Cables hang in free loops around a moving figure's hips and must be tied to the housing there. Please design the anchor, four a year.

It sits on a flat side of the nylon housing. That side is flat for 84 mm down the leg, starting level with the hip axis, and curves away above. Taking the hip axis as zero, the housing has holes for 3 mm thread-forming screws at 26 mm down, 7.5 mm to each side of the centre line, and at 64 mm down on the line. They are 9 mm deep. On one of the housing's two sides, a set screw that tensions a belt sits in a 5 mm hole 65 mm down, 11 mm off the centre line; a key must still reach it.

It should take three ties up to 4.8 mm wide, spread along the leg, so that cables can leave at different heights. The worst load is a fitter's tug of 50 N on a cable, in any direction. It is indoors and in full view.

A 50 N tug is small, so this is a job for our own filament printer: PETG, printed flat on its base, with supports in the windows.

The base is 4 mm thick and 24 mm wide around the upper pair of screws, and narrows to a 12 mm tongue for the third, which stays 2.5 mm clear of the tensioning screw's hole. A 3 x 12 screw then has 8 mm of its length in the housing.

A 6 mm fin stands along the middle. It is 24 mm high at the hip end and slopes down the leg. Three windows of 6 x 4.5 mm pass a 4.8 mm tie, at 3, 20 and 35 mm down. A sideways tug at its top, 24 mm up, bends the fin's root by 1.2 N m, which is under 5 MPa over its length.

The model, in CadQuery:

```python
"""Hip ear. Cable-tie ear on each side of a hip: x runs down the leg from the hip axis, z out from the housing."""

import math
import cadquery as cq

CLEAR = {2: 2.4, 2.5: 2.9, 3: 3.4, 4: 4.5, 5: 5.5, 6: 6.6, 8: 9}


def arc(angles, r, centre=(0, 0)):
    return [(centre[0] + r * math.cos(math.radians(a)), centre[1] + r * math.sin(math.radians(a))) for a in angles]


EAR_Z, EAR_SCREWS = (22, 46), [(26, 26.5), (26, 41.5), (64, 34)]


def link(plane, r0, r1, length):
    """Two circles on the x axis, joined by their tangents."""
    lean = math.degrees(math.asin((r0 - r1) / length))
    a, b = arc((90 - lean, 180, lean - 90), r0), arc((lean - 90, 0, 90 - lean), r1, (length, 0))
    return plane.moveTo(*a[0]).threePointArc(a[1], a[2]).lineTo(*b[0]).threePointArc(b[1], b[2]).close()


def shifted(points, x, y=0):
    return [(u + x, v + y) for u, v in points]


half = (EAR_Z[1] - EAR_Z[0]) / 2
plate = (
    cq.Workplane("XY")
    .polyline([(0, -half), (46, -half), (58, -6), (70, -6), (70, 6), (58, 6), (46, half), (0, half)])
    .close()
    .extrude(4)
    .edges("|Z")
    .fillet(4)
)

arm = link(cq.Workplane("XZ", origin=(0, 0, 12)).transformed(rotate=(0, 0, -9)), 12, 5, 42).extrude(3, both=True)
foot = cq.Workplane("XY").box(57, 6, 9, centered=(False, True, False)).translate((-12, 0, 0))
fin = arm.union(foot)

slots = cq.Workplane("XZ").pushPoints([(3, 14), (20, 11), (35, 7)]).rect(6, 4.5).extrude(3, both=True)
screws = (
    cq.Workplane("XY")
    .pushPoints(shifted(EAR_SCREWS, 0, -sum(EAR_Z) / 2))
    .circle(CLEAR[3] / 2)
    .extrude(4)
)

result = plate.union(fin).cut(slots).cut(screws)
```
